- This beam carries one edge of the square seat under a slewing ring, inside a welded floor base.
- Datum: the beam's centre, x along it. It fits between two lengthwise beams whose inner faces are at x = ±415 mm.
- Height from floor to deck: 160 mm.
- An upright round boss, 50 mm across, passes through at x = 0 and is welded to the beam above and below. It brings up to 10 kN down; the floor under the beam may be hollow.
- A supply conduit, just under 25 mm across, comes in level from behind at x = 65, at mid-height, and ends inside the rear beam. Its cable leaves through an M25 x 1.5 gland, screwed into that beam's front wall without a lock nut.
- Behind the rear beam is a service hatch, centred on x = -130. From there a torque wrench must reach ring bolts on the far side of the beam.
- Two per machine, 120 a year; both positions should take the same piece.

Three things have to cross this beam without making it weak: a boss, a supply cable and a wrench.

It is S235 box section, 100 x 160 x 8, sawn to 830 mm. A 50 mm bore through top and bottom takes the boss, so both walls can be welded to it. A 25 mm hole through both sides passes the conduit at the back and takes the cable's gland at the front. The front wall's hole is drawn at the thread's outside diameter: it is drilled 23.5 mm and tapped M25 x 1.5.

The wrench window is 130 x 90 with 25 mm corners, milled through both sides at x = -130. It leaves 35 mm of beam above and below, and 40 mm to the boss. Over a hollow floor the boss puts 5 kN on each end. Each remaining strip then bends with 2.5 kN x 65 mm = 0.16 kN m, about 35 MPa, and the beam's overall bending adds some 10. S235 carries that easily.

Only the rear beam needs the window. The front one has it too, so that there is one piece to make.

The part in build123d (millimetres):

```python
"""Cross beam."""

from build123d import *

BEAM_W, BEAM_H = 100, 160
BEAM_WALL = 8
SEAT_BOLT = 465
BUSH_D = 50
CROSS_L = 2 * SEAT_BOLT - BEAM_W
FEED_X = 65
BEAM_HOLE = 25
WRENCH_X = -130
WRENCH_WINDOW = (130, 90)
HATCH_R = 25
UP, DOWN, FRONT, BACK, LEFT, RIGHT = (0, 0, 1), (0, 0, -1), (0, -1, 0), (0, 1, 0), (-1, 0, 0), (1, 0, 0)
ACROSS = {UP: RIGHT, DOWN: RIGHT, FRONT: RIGHT, BACK: LEFT, RIGHT: BACK, LEFT: FRONT}
CUT = Mode.SUBTRACT


def at(x, y, z, up=UP, across=None):
    """A place whose z points along up; on upright faces its y points to the sky."""
    return Plane((x, y, z), x_dir=across or ACROSS[up], z_dir=up).location


def boss(d, start, way, length, mode=Mode.ADD):
    with Locations(at(*start, way)):
        Cylinder(d / 2, length, align=(Align.CENTER, Align.CENTER, Align.MIN), mode=mode)


def bore(d, start, way, length):
    boss(d, start, way, length, CUT)


def box_section(w, h, wall, x0, x1):
    with BuildSketch(Plane.YZ.offset(x0)) as section:
        RectangleRounded(w, h, 2 * wall)
        RectangleRounded(w - 2 * wall, h - 2 * wall, wall, mode=CUT)
    extrude(section.sketch, x1 - x0)


with BuildPart() as p:
    box_section(BEAM_W, BEAM_H, BEAM_WALL, -CROSS_L / 2, CROSS_L / 2)
    bore(BEAM_HOLE, (FEED_X, BEAM_W / 2, 0), FRONT, BEAM_W)
    bore(BUSH_D, (0, 0, BEAM_H / 2), DOWN, BEAM_H)
    with BuildSketch(Plane.XZ):
        with Locations((WRENCH_X, 0)):
            RectangleRounded(*WRENCH_WINDOW, HATCH_R)
    extrude(amount=BEAM_W / 2, both=True, mode=CUT)

result = p.part
```
